- Job: one of four legs that carry a router's cast bed on casters.
- Datum: centre of the leg's lower end.
- Below: a steel caster plate, 110 x 110 mm.
- Above, at 454 mm: a 10 mm pad for the bed. The bed's bolts are 61.5 mm from the leg's axis across the machine and on average 22 mm lengthwise, both toward the machine's middle.
- Inner side: two cross rails, 60 mm high and 30 mm wide, butt against it at 75.5 and 419 mm. Their axes lie 35 mm off the leg's axis.
- Outer side: a 30 x 60 mm corner post lies along it.
- Load: machine, water and work weigh about 560 kg. On an uneven floor two diagonal legs carry it all, 2.75 kN each, entering at the bolts.
- Splashes of water. 1,200 a year.

The load is modest but enters off centre, so the leg needs width more than wall. I take S235 square tube, 100 x 100 x 2 mm, sawn to 454 mm.

Its section is 784 mm², so 2.75 kN gives 3.5 MPa. The offsets of 61.5 and 22 mm add 169 and 61 N m, each over 25,100 mm³, or 9.2 MPa. Together that is about 13 MPa.

The 100 mm width leaves a 5 mm ledge on the caster plate all round for the weld. It also gives the cross rails a flat face: their outer edge is 50 mm off the axis, level with the leg's side.

All neighbours are welded on, so the leg needs no holes. Two square saw cuts finish it, and all four are the same.

CAD program (build123d, mm):

```python
"""Leg."""

from functools import cache
from itertools import pairwise
from build123d import *

CUT = Mode.SUBTRACT


def pair(half, middle=0):
    return (middle - half, middle + half)


LEG = 100
TUBE_WALL = 3
LIGHT_WALL = 2
CASTER_H = 58
CASTER_PLATE_T = 8
BED_Z, PAD_T = 530, 10


def block(x, y, z, mode=Mode.ADD, on=Plane.XY):
    """A box between the given limits."""
    with Locations(on.location * Pos(sum(x) / 2, sum(y) / 2, sum(z) / 2)):
        Box(abs(x[1] - x[0]), abs(y[1] - y[0]), abs(z[1] - z[0]), mode=mode)


def outline(points, radius=0):
    with BuildSketch() as sketch:
        area = sum(a[0] * b[1] - a[1] * b[0] for a, b in pairwise([*points, points[0]]))
        Polygon(*(points if area > 0 else points[::-1]), align=None)
        if radius:
            fillet(sketch.vertices(), radius)
    return sketch.sketch


def oblong(x, y, radius=0):
    return outline([(x[0], y[0]), (x[1], y[0]), (x[1], y[1]), (x[0], y[1])], radius)


def prism(sketch, z, mode=Mode.ADD, on=Plane.XY, taper=0):
    """Extrudes a sketch, or a list of them, between two heights."""
    faces = [on.offset(z[0]) * face for one in (sketch if isinstance(sketch, list) else [sketch]) for face in one.faces()]
    extrude(faces, amount=z[1] - z[0], taper=taper, mode=mode)


def tube(w, h, z, wall=TUBE_WALL):
    prism(oblong(pair(w / 2), pair(h / 2), wall), z)
    block(pair(w / 2 - wall), pair(h / 2 - wall), z, CUT)


@cache
def make_leg():
    with BuildPart() as leg:
        tube(LEG, LEG, (0, BED_Z - PAD_T - CASTER_H - CASTER_PLATE_T), LIGHT_WALL)
    return leg.part


result = make_leg()
```
